This part forms the top and both side walls of a steel key box, 170 wide and 169 mm high outside. We build 4,000 a year, for indoor use.

Measure from the middle of the front rim at the underside; "back" means toward the wall.
- The rear panel and floor fit inside, 168 mm across and up to 168 mm high. Their rear face is 35.5 mm back.
- Door: its 1 mm skirt, flush with the walls, ends 0.5 mm in front of the rim.
- Lock: a 20 mm wide arm, centred 84.5 mm up, reaches to 81 mm left. Its front face is 1.0 mm back. It needs a catch with 0.6 mm of play, and pulls it forward with 70 N.
- Hinge on the right wall: three 3.2 mm rivets, 7.25 mm back, at 28.5, 84.5 and 140.5 mm up.
- Through the top, 44 mm left: an 8 mm bar, 11.5 mm back, hangs from a 20 mm ring that must rest on top. A chain with links 5.6 mm long runs about 23 mm back, and a 20 mm ring must stop it from below.

One band of 1 mm DC01 makes all three walls. It is laser cut and bent three times: at the two top corners, which then need no weld, and along the left rim for the catch.

The catch is a 10 mm return flange, which the arm overlaps by 6 mm. Its rear face must lie 0.6 mm before the arm, so at 1 mm thick it stands 0.6 mm in front of the rim. The door's skirt seats on its bend. A relief 4 mm wide frees the flange from the top corner.

In the top, a 13 mm hole passes the bar with 2.5 mm all round and holds the 20 mm ring. The chain's hole is 7.5 mm, wider than a link is long, so none can wedge across it. The web between the holes is 2.25 mm.

The rivet holes are 3.5 mm, which leaves room for powder. Whether the 1 mm flange holds 70 N without bending is to be tested.

The model, in CadQuery:

```python
"""Shell. Top and side walls in one band; the origin lies under the middle of the rim."""

import cadquery as cq

W, H, D = 170, 169, 51
T, R = 1, 1  # sheet and inside bend radius
RO = R + T
SKIRT, SEAM = 15, 0.5
RIM = SKIRT + SEAM  # door face to the rim of the case
WALL = D - RIM
WALL_FOOT = 1.5  # the side walls end on the floor's bends
KEEPER, KEEPER_RELIEF = 10, 4  # return flange that the cam turns behind
HINGE_Y = SKIRT + SEAM / 2
RIVETS, RIVET_PITCH, RIVET_AT, RIVET_HOLE_D = 3, 56, 7.5, 3.5  # the holes have room for the coat
RIVET_ZS = [(i - (RIVETS - 1) / 2) * RIVET_PITCH for i in range(RIVETS)]
LOCK_L = 16
CAM_OFFSET = 0.5
CAM_PLAY = 0.6  # behind the keeper: room for the coats, and for the scatter of skirt, keeper and lock
KEEPER_OUT = RIM + T + CAM_PLAY - LOCK_L - CAM_OFFSET  # the keeper stands before the rim, so that the door's skirt seats on its bend
STRIKER_X, STRIKER_Y, SEAT_D = -44, 27, 13
CHAIN_HOLE_Y, CHAIN_HOLE_D = 39.5, 7.5  # wider than a link is long, so that none can wedge across it
ON_PLANE = (True, True, False)


def band(width, height, radius):
    """Block under a bent top, as deep as the walls."""
    return (
        cq.Workplane("XY", origin=(0, 0, WALL_FOOT))
        .box(width, WALL, height - WALL_FOOT, centered=(True, False, False))
        .edges("|Y and >Z")
        .fillet(radius)
    )


def flange(inset, radius):
    """Block behind the keeper and its side wall, inset from their outer faces."""
    return (
        cq.Workplane("XY", origin=(inset - W / 2, inset - KEEPER_OUT, WALL_FOOT))
        .box(KEEPER - inset, WALL + KEEPER_OUT - inset, H - RO - WALL_FOOT, centered=False)
        .edges("|Z and <X and <Y")
        .fillet(radius)
    )


relief = cq.Workplane("XY", origin=(-W / 2, 0, 0)).box(2 * KEEPER_RELIEF, 2 * RO, H, centered=ON_PLANE)
keeper = flange(0, RO).cut(flange(T, R))

shell = band(W, H, RO).cut(band(W - 2 * T, H - T, R)).cut(relief).union(keeper)

for y, d in ((STRIKER_Y, SEAT_D), (CHAIN_HOLE_Y, CHAIN_HOLE_D)):
    shell = (
        shell.copyWorkplane(cq.Workplane("XY", origin=(0, 0, H)))
        .pushPoints([(STRIKER_X, y - RIM)])
        .hole(d, T)
    )

shell = (
    shell.copyWorkplane(cq.Workplane("YZ", origin=(W / 2, 0, H / 2)))
    .pushPoints([(HINGE_Y + RIVET_AT - RIM, z) for z in RIVET_ZS])
    .hole(RIVET_HOLE_D, T)
)

result = shell
```
